A belt drive on top of a gantry's beam is covered from above by a channel that overhangs the beam's front. Close the overhang from below, so that no finger reaches the belt.

Positions are along the beam from the cage's middle, and forward from the groove in the beam's top.
- Beam's front face: 22.5 mm forward. Groove for M8 nuts: at 0.
- Inside of the channel: from -1,044.5 to 709.5 mm, and 90.5 mm forward.
- Two screw shafts at -1,001.5 and 666.5 mm, 54.5 mm forward. Each has a lock nut 24.2 mm over its corners, and two 9.5 mm screw heads 27 mm either side along the beam. The two screws hold a bearing cover centred on the shaft, 70 mm along the beam and 48 mm across it, with its top 2 mm below the beam's top.
- The belt tensioner's foot, 76 mm wide, stands on this part at -916.5 mm. Its two M8 screws are 56 mm apart in the groove.
- 20 a year.

The gap to close is flat, so a flat 2 mm sheet is enough: S235, laser cut and powder coated, with no bends. The main strip is 1,752 mm long and 67 mm wide. It starts at the beam's front face and ends 1 mm short of the channel's walls.

Four tabs, each 40 mm wide, reach back over the groove, and each has a 9 mm hole for an M8 screw. A fifth tab is 80 mm wide, so the tensioner's foot bears on the sheet across its full 76 mm width and does not rock. Its two holes are 28 mm either side of its middle.

Each shaft has a window of 70 × 30 mm. The length clears the two screw heads, which reach 31.8 mm from the axis. The width leaves about 3 mm each side of the lock nut. The bearing cover, 70 × 48 mm, lies 2 mm under the sheet and closes the window from below, so no finger gets through it.

The part in FreeCAD (millimetres):

```python
"""Guard tray. Its origin is on the beam's top, over the groove and in the middle of the cage, and forward is -y; the lock nuts stand through it, and the tensioner on its wide tab."""

import FreeCAD as App
import Part
from FreeCAD import Vector

GRID = 45
SLOT = GRID / 2  # from an edge to the first slot
POST = 2 * GRID
SHEET = 2
PORTAL_Y = 105
UPRIGHT_X = (-979, 644)  # inner faces, which pass a table of 1500; both run on up to the bridge
LIFT_AXIS = 32  # from an upright's front face
LIFT_OFFSET = POST / 2 + LIFT_AXIS
LIFT_Y, LIFT_SHAFTS = PORTAL_Y - LIFT_OFFSET, (UPRIGHT_X[0] - SLOT, UPRIGHT_X[1] + SLOT)
IDLER_AT = (85, 20)
IDLER_BOLTS = (-28, 28)
TENSIONER_FOOT = (76, (-14, 49))
FRONT_SLOT = LIFT_AXIS + SLOT  # of the bridge's top, from the screws
GUARD_X = (LIFT_SHAFTS[0] - 45, LIFT_SHAFTS[1] + 45)
GUARD_Y = (LIFT_Y - 38, PORTAL_Y + POST / 2 + SHEET)
GUARD_TAB = 40
TRAY_TABS, TRAY_WINDOW = (-680, -320, 40, 400), (70, 30)  # a tray closes the guard from below, where it overhangs the bridge
CLEAR = {3: 3.4, 4: 4.5, 5: 5.5, 6: 6.6, 8: 9}


def drill(shape, spots, d, depth):
    return shape.cut([Part.makeCylinder(d / 2, depth, Vector(x, y, 0)) for x, y in spots])


def sheet(xs, ys, thickness, radius=3):
    """A plate on z = 0 with rounded corners."""
    plate = Part.makeBox(xs[1] - xs[0], ys[1] - ys[0], thickness, Vector(xs[0], ys[0], 0))
    corners = [e for e in plate.Edges if e.BoundBox.ZLength > thickness / 2]
    return plate.makeFillet(radius, corners)


def block(x, y, length, width):
    return Part.makeBox(length, width, SHEET, Vector(x - length / 2, y - width / 2, 0))


slot, idler = LIFT_Y + FRONT_SLOT, LIFT_SHAFTS[0] + IDLER_AT[0]
tray = sheet((GUARD_X[0] + SHEET + 1, GUARD_X[1] - SHEET - 1), (GUARD_Y[0] + SHEET + 1 - slot, -SLOT), SHEET)
tabs = [block(x, -SLOT / 2, GUARD_TAB, GRID + 2) for x in TRAY_TABS]
tabs.append(block(idler, -SLOT / 2, TENSIONER_FOOT[0] + 4, GRID + 2))
tray = tray.multiFuse(tabs).removeSplitter()
tray = tray.cut([block(x, LIFT_Y - slot, *TRAY_WINDOW) for x in LIFT_SHAFTS])
tray = drill(tray, [(x, 0) for x in (*TRAY_TABS, *(idler + u for u in IDLER_BOLTS))], CLEAR[8], SHEET)

result = tray
Part.show(result)
```
